Customers see the freezer's front through a window. This cover hides the valve drive there and carries keypad and lamp.

The datum is the freezer's front plate on the cylinder's axis; y runs back, z up.
- Front plate: M3 threads at x ±150, z 247.
- Case sides: x ±214.5. Screw heads, 5.7 mm across, stand on them at y 15, z 100 and 180, and stay in place.
- Valve drive: x ±42, forward to y -68, up to z 198.5. The head under it, up to z 64, comes off with its piston, whose 14 mm stem stands at y -50 up to z 92: 36 mm forwards off the studs, 30 down, then out.
- Door's back: y -120.
- Keypad: centre at z 131, holes at ±150, ±35. Display 83.4 x 45.4, 5 below centre. Seven 14 mm keys, 39 apart, 38, 36.5, 31.8 and 21.5 above centre from the middle outwards.
- Lamp on top: 340 long, holes 328 apart, one cable.

Wiped daily. 200 a year.

I fold a hood from 1.5 mm stainless 304, open below and behind: front, two sides and a top. Stainless won't rust where cleaner gets under the dark powder coat.

The hood is 433 mm wide and 430 mm inside, so its sides reach over the case with half a millimetre each, 0.4 mm once coated. At 432 mm it would measure 429 mm inside, just what the case does, and the powder coat takes some 0.2 mm of that: it would bind and scrape. Slots of 6.2 mm, open at the back, pass the screw heads that stay in place. Two screws then hold it, through a flange that turns up against the front plate. It pulls off forwards when they are out.

The front stands at y -105, which leaves 35 mm between sheet and valve drive for the keypad. The hood reaches from z 75 to 207, over the motor and 11 mm clear of the removable head. The piston's stem stands 17 mm above the hood's lower edge, so the head can't be pulled straight out: it comes 36 mm forwards, which leaves 2 mm between stem and keypad, then 30 down and out. Key holes are 14.5 mm, a quarter millimetre round each key. The display's opening is 84 x 46, 0.3 mm larger all round. Four M3 x 12 stainless studs, welded inside the front at the keypad's holes, hold the keypad; they are pieces of their own and not in this model. The lamp gets two 2.3 mm pilots and an 8 mm hole for its cable.

The model, in build123d:

```python
"""Fascia."""

import math
from build123d import *

X, Y, Z = Vector(1, 0, 0), Vector(0, 1, 0), Vector(0, 0, 1)
WAYS = {"+X": X, "-X": -X, "+Y": Y, "-Y": -Y, "+Z": Z, "-Z": -Z}
DOWN = (Align.CENTER, Align.CENTER, Align.MAX)
CUT = Mode.SUBTRACT
CLEAR = {2.9: 3.2, 3: 3.4, 4: 4.5, 4.2: 4.6, 5: 5.5, 6: 6.6, 8: 9}
PILOT = {2.9: 2.3, 4.2: 3.3}  # for tapping screws


def at(point, way=Z, x_dir=None):
    """A place whose z points along way."""
    return Plane(origin=point, x_dir=x_dir or (Y if abs(way.X) > 0.9 else X), z_dir=way).location


def seats(way, xs, ys, zs):
    """A grid of screw seats; the heads look along way."""
    xs, ys, zs = (v if isinstance(v, (list, tuple)) else [v] for v in (xs, ys, zs))
    return [at((x, y, z), way) for x in xs for y in ys for z in zs]


def pm(half, middle=0):
    return (middle - half, middle + half)


def row(middle, pitch, count):
    return [middle + pitch * (i - (count - 1) / 2) for i in range(count)]


def moved(frame, places):
    return [frame * place for place in places]


SKIN = 1.5
SMALL_HOLE = 8
CASE_HALF = 213
CASE_FLANGE = 25
BULKHEAD_Y = 280
COVER_SPOTS = [*[(15, z) for z in (-50, 30, 100, 180, 270)], (BULKHEAD_Y + 15, -50), (BULKHEAD_Y + 15, 60)]
FASCIA_Y, FASCIA_Z = -105, (75, 207)
FASCIA_PLAY = 0.5  # on each side, so that the coated hood slides over the case
FASCIA_SCREWS = seats(-Y, pm(150), -SKIN, FASCIA_Z[1] + 40)  # over the lamp; slots in the hood's sides pass the screw heads on the case
OVAL, OVAL_Z, OVAL_BAND, KEY_D = (290, 82), 131, 6, 14
KEYS = [(x, (OVAL[1] - OVAL_BAND) / 2 * math.sqrt(1 - (2 * x / (OVAL[0] - OVAL_BAND)) ** 2)) for x in row(0, 39, 7)]
LCD, LCD_DROP = (84, 46), 5
KEYPAD_AT = at((0, FASCIA_Y, OVAL_Z), -Y)
LAMP_L, LAMP_AT = 340, Pos(-38, FASCIA_Y + 20, FASCIA_Z[1])
LAMP_SCREWS, LAMP_GROMMET = seats(Z, pm(LAMP_L / 2 - 6), 0, 2), LAMP_AT * Pos(LAMP_L / 2 - 20, 30)


def block(x, y, z, mode=Mode.ADD):
    with Locations((min(x), min(y), min(z))):
        Box(abs(x[1] - x[0]), abs(y[1] - y[0]), abs(z[1] - z[0]), align=Align.MIN, mode=mode)


def holes(places, d, depth=20):
    """Holes down from screw seats."""
    with Locations(*places):
        Cylinder(d / 2, depth, align=DOWN, mode=CUT)


def rounded(size, r, middle=(0, 0)):
    with BuildSketch() as outline:
        with Locations(middle):
            RectangleRounded(*size, r)
    return outline.sketch


def pierce(plane, sketch, depth=10):
    extrude(plane * sketch, depth, both=True, mode=CUT)


def sheet_section(points, t, r):
    """The section of a folded sheet, from the corners of its middle line."""
    with BuildSketch() as section:
        with BuildLine():
            FilletPolyline(*points, radius=r + t / 2)
        trace(line_width=t)
    return section.sketch


def folded(x, y, z, base, walls, t, r=None, lips={}, spans={}):
    """Sheet folded inside the box x, y, z. base names the face that stays flat, walls the flanges and their heights; lips return them inward."""
    r, box = r or t, {"X": x, "Y": y, "Z": z}
    face = lambda side: box[side[1]][side[0] == "+"]
    flat = {a: (box[a][0] + (r + t) * ("-" + a in walls), box[a][1] - (r + t) * ("+" + a in walls)) for a in box}
    flat[base[1]] = (face(base), face(base) + (t if base[0] == "-" else -t))
    with BuildPart() as sheet:
        block(*flat.values())
        for side, high in walls.items():
            along, = set(box) - {base[1], side[1]}
            (a, b), lip = spans.get(side, flat[along]), lips.get(side, 0)
            points = [(r + t + 1, t / 2), (t / 2, t / 2), *([(t / 2, high - t / 2), (lip, high - t / 2)] if lip else [(t / 2, high)])]
            corner = {base[1]: face(base), side[1]: face(side), along: a}
            plane = Plane(origin=[corner[k] for k in "XYZ"], x_dir=-WAYS[side], z_dir=WAYS[side].cross(WAYS[base]))
            extrude(plane * sheet_section(points, t, r), b - a, dir=WAYS["+" + along])
    return sheet.part


deep = CASE_FLANGE - FASCIA_Y
with BuildPart() as fascia:
    add(folded(pm(CASE_HALF + 2 * SKIN + FASCIA_PLAY), (FASCIA_Y, CASE_FLANGE), FASCIA_Z, "-Y", {"-X": deep, "+X": deep, "+Z": -FASCIA_Y - 10}, SKIN))
    top = FASCIA_Z[1] - SKIN / 2
    extrude(Plane.YZ * sheet_section([(-11, top), (-SKIN / 2, top), (-SKIN / 2, FASCIA_SCREWS[0].position.Z + 8)], SKIN, SKIN), CASE_HALF + FASCIA_PLAY, both=True)
    pierce(Plane(KEYPAD_AT), rounded(LCD, 2, (0, -LCD_DROP)), 3)
    holes([KEYPAD_AT * Pos(x, y) for x, y in KEYS], KEY_D + 0.5, 3)
    holes(FASCIA_SCREWS, CLEAR[3])
    with BuildSketch(Plane.YZ):
        with Locations(*[(y + 10, z) for y, z in COVER_SPOTS if FASCIA_Z[0] < z < FASCIA_Z[1]]):
            SlotCenterToCenter(22, 6.2)
    extrude(amount=2 * CASE_HALF, both=True, mode=CUT)
    holes(moved(LAMP_AT, LAMP_SCREWS), PILOT[2.9], 6)
    holes([LAMP_GROMMET], SMALL_HOLE, 3)

result = fascia.part
```
